An 80 mm servo has to go on the end of a linear axis, in line with its ball screw. Two axes per robot use this plate, so 400 a year.

Work from the screw's axis and the end face of the bearing housing. The housing has a 38 mm bore and M5 threads, 12 deep, at 16.5 across and 19 up and down from the axis. The motor has a 70 mm pilot, 3 high, 6.6 mm holes on a 90 circle, and a 14 mm shaft 30 long. The coupling is 32 across; its motor hub begins 1.5 inside the housing and is 13 long, and the shaft should fill it.

The plate also closes the end of the axis: 135 wide, from 44 below the screw to 43 above. A sensor connector with an M12 × 1.5 thread and a hexagon 15 mm across corners must fit beside the motor. Its leads come from inside the axis, past the side of the housing: the gap there runs from 44 to 63.5 out from the screw, above a deck 14 below it. Peak torque is 3.8 N m, motor mass 2.1 kg.

Motor and screw have to share an axis, so one milled plate carries both registers: a 37.96 mm spigot, 2 mm high, for the housing, and a 70.04 mm recess, 3.5 mm deep, for the motor's pilot. The material is 6061-T6, anodised.

The coupling sets the thickness. With 15 mm, the 30 mm shaft reaches 15 mm past the housing's face, so it fills the 13 mm hub and passes it by 0.5 mm. More than half a millimetre extra would leave the hub short. The middle hole is 33 mm, just over the coupling.

The four M5 for the housing sit in the floor of the motor's recess, counterbored 5.5 mm, so the motor covers them. The motor's M6 screws go into threads through the full 15 mm.

The outline follows the end of the axis, so no separate cap is needed. The sensor thread lies 52 mm to one side, where its hexagon clears the motor by over 4 mm.

The part in build123d (millimetres):

```python
"""Motor plate: x across, y from the motor toward the housing, z up.

The housing's end face is y = 0. The screw's axis is at x = 0, z = 44; z = 0 is the plate's lower edge.
"""

import math
from types import SimpleNamespace as Sizes
from typing import NamedTuple
from build123d import *

LEAD_IN = 0.5
LARGE = Sizes(
    half=67.5, wall=4, wall_top=51, floor=4, channel=24, seat=30, deck=7, shoulder=2, web=2.5, column=49.5,
    side_grooves=[(13, 25, 0.8), (29, 30.6, 0.7)],
    top=87, cover_flat=35, cover_half=56, cover_edge=81, cover_lip=75, cap_shoulder=71, cover_screw=(4, 21, 10),
    rib_x=31, rib_under=71,  # under the cover
    wing_in=60, wing_out=73, wing_under=54, wing_top=89, shelf=68, body=58, belly=18.5, carriage=126,
    home=-68,  # the home sensor, from the far limit
    axis=44, rail_x=36, block_y=(-33.5, 33.5), sensor_z=30, flag=97, flag_y=-17, flag_z=49, flag_high=18,
    housing=65.7, chamber=38, ear=44, ear_top=42, post=30, tongue=22, keel=19,
    foot_screw=5, foot_y=(14, 52), motor_screws=(16.5, 19), drive_end=15, past_locknut=1, nut_screws=(45, 135, 225, 315),
    bumpers=[(-10, 74), (10, 74)], bumper=Sizes(d=16, short=15, long=20), clips=(200, 320, 440, 560),
    rail=Sizes(half=7.5, high=12.5, waist=2, pitch=60, screw=4, length=16, sunk=5.3),  # size 15 profile rail
    block=Sizes(half=17, under=4.5, top=24, length=56.8, steel=40, holes=(13, 13), thread=6, screw=12, sunk=7))
SPIGOT = 2
DISTRIBUTOR_AT = (-52, 38)  # M12 x 1.5 in the motor plate, where the three sensor leads of X or Y meet
SERVO = {400: Sizes(half=40, flange=8, pilot=70, circle=90, screw=6, seam=94, end=124, cap=(62, 22), plugs={"power": 70, "encoder": 108}),
         200: Sizes(half=30, flange=7, pilot=50, circle=70, screw=5, seam=90, end=134, cap=None, plugs={"power": 78, "encoder": 116})}
PILOT = 3
MOTOR_PLATE = 15
PLUS_Y = (0, 1, 0)
PITCH = {3: 0.5, 4: 0.7, 5: 0.8, 6: 1, 8: 1.25, 12: 1.5}
TAP_DRILL = {3: 2.5, 4: 3.3, 5: 4.2, 6: 5, 8: 6.8, 12: 10.5}
CLEARANCE = {3: 3.4, 4: 4.5, 5: 5.5, 6: 6.6, 8: 9}
COUNTERBORE = {3: 6, 4: 8, 5: 9.5, 6: 11, 8: 14}
RUN_OUT, REAM_STOCK = 3, 0.2  # pitches drilled past a blind thread; what a reamer takes


class Holes(NamedTuple):
    """Like holes: their mouths, the way they are drilled, and their depth at the full size."""
    kind: str
    d: float
    at: list
    into: tuple
    depth: float
    through: bool
    bore: tuple = (0, 0)
    sink: float = 0


def tapped(m, at, into, depth, through=False):
    return Holes("tap", m, at, into, depth, through)


def clear(m, at, into, depth, sunk=0, countersunk=False):
    return Holes("drill", CLEARANCE[m], at, into, depth, True, (COUNTERBORE[m], sunk), round(2.24 * m + 0.1, 1) * countersunk)


def drill(*sets):
    """Cuts sets of holes in the part that is being built."""
    for h in sets:
        r, past = h.d / 2, 0.2 * h.through
        mouth = h.sink / 2 or (r + 0.3 if h.kind == "ream" else r)
        side = [(h.bore[0] / 2, 0), (h.bore[0] / 2, h.bore[1]), (r, h.bore[1])] if h.bore[1] else [(mouth, 0), (r, mouth - r)][:1 + (mouth > r)]
        side.append((r, h.depth + past))
        if not h.through:
            core, more = (TAP_DRILL[h.d] / 2, RUN_OUT * PITCH[h.d]) if h.kind == "tap" else ((round(h.d) - REAM_STOCK) / 2, 1)
            side += [(core, h.depth), (core, h.depth + more)]
        tool = turned([(0, 0), *side, (0, side[-1][1])])
        with Locations(*[Plane(p, z_dir=h.into) for p in h.at]):
            add(tool, mode=Mode.SUBTRACT)


def rounded(corners):
    """The runs of a closed outline through corners (x, y) or (x, y, radius): lines (a, b) and arcs (a, middle, b)."""
    turns = []
    for before, corner, after in zip([corners[-1], *corners], corners, [*corners[1:], corners[0]]):
        p, radius = Vector(*corner[:2]), sum(corner[2:])
        a, b = (Vector(*before[:2]) - p).normalized(), (Vector(*after[:2]) - p).normalized()
        half = math.radians(a.get_angle(b)) / 2
        back, bulge = radius / math.tan(half), radius / math.sin(half) - radius
        turns.append((p + a * back, p + (a + b).normalized() * bulge, p + b * back) if radius else (p,))
    runs = []
    for turn, following in zip(turns, [*turns[1:], turns[0]]):
        runs += [turn] * (len(turn) == 3) + [(turn[-1], following[0])] * ((turn[-1] - following[0]).length > 1e-6)
    return runs


def outline(corners):
    with BuildSketch() as sketch:
        with BuildLine():
            for run in rounded(corners):
                ThreePointArc(*run) if len(run) == 3 else Line(*run)
        make_face()
    return sketch.sketch


def flipped(half):
    return [(-x, *rest) for x, *rest in reversed(half)]


def symmetric(half):
    return [*half, *flipped(half)]


def turned(corners):
    """A solid about z, from corners (radius, z)."""
    with BuildPart() as part:
        revolve(Plane.XZ * outline(corners), Axis.Z)
    return part.part


def lathed(corners, at=(0, 0), mode=Mode.ADD):
    """Revolves corners (radius, y) about the line along y through at (x, z)."""
    revolve(Pos(at[0], 0, at[1]) * outline(corners), Axis((at[0], 0, at[1]), PLUS_Y), mode=mode)


def along(corners, start, end, mode=Mode.ADD):
    """Extrudes a section (x, z) along y."""
    extrude(Plane.XZ.offset(-start) * outline(corners), end - start, dir=PLUS_Y, mode=mode)


def square_of(half_x, half_z, x, y, z):
    return [(x + i * half_x, y, z + k * half_z) for i, k in ((-1, -1), (1, -1), (1, 1), (-1, 1))]


def cap_outline(s):
    return symmetric([(s.half, 0, 3), (s.half, s.cap_shoulder, 4), (s.cover_half, s.cover_lip - 0.5, 3.5), (s.cover_half, s.cover_edge, 1.5), (s.cover_flat, s.top, 4)])


SPIGOT_PLAY = 0.04
PILOT_PLAY = 0.04
PILOT_SEAT = PILOT + 0.5
PLATE_HOLE = 33


def flange_screws(watts):
    return round(SERVO[watts].circle / 2 / math.sqrt(2), 2)


def spigot(s):
    r = (s.chamber - SPIGOT_PLAY) / 2
    lathed([(0, 0), (r, 0), (r, SPIGOT - LEAD_IN), (r - LEAD_IN, SPIGOT), (0, SPIGOT)], (0, s.axis))


def motor_plate_holes():
    s, half = LARGE, flange_screws(400)
    return {"housing": clear(5, square_of(*s.motor_screws, 0, PILOT_SEAT - MOTOR_PLATE, s.axis), PLUS_Y, MOTOR_PLATE - PILOT_SEAT, 5.5),
            "motor": tapped(6, square_of(half, half, 0, -MOTOR_PLATE, s.axis), PLUS_Y, MOTOR_PLATE, True),
            "distributor": tapped(12, [(DISTRIBUTOR_AT[0], -MOTOR_PLATE, DISTRIBUTOR_AT[1])], PLUS_Y, MOTOR_PLATE, True)}


pilot, floor = (SERVO[400].pilot + PILOT_PLAY) / 2, PILOT_SEAT - MOTOR_PLATE
with BuildPart() as part:
    along(cap_outline(LARGE), -MOTOR_PLATE, 0)
    spigot(LARGE)
    lathed([(0, -MOTOR_PLATE), (pilot + LEAD_IN, -MOTOR_PLATE), (pilot, LEAD_IN - MOTOR_PLATE), (pilot, floor), (PLATE_HOLE / 2, floor), (PLATE_HOLE / 2, SPIGOT), (0, SPIGOT)],
           (0, LARGE.axis), Mode.SUBTRACT)
    drill(*motor_plate_holes().values())

result = part.part
```
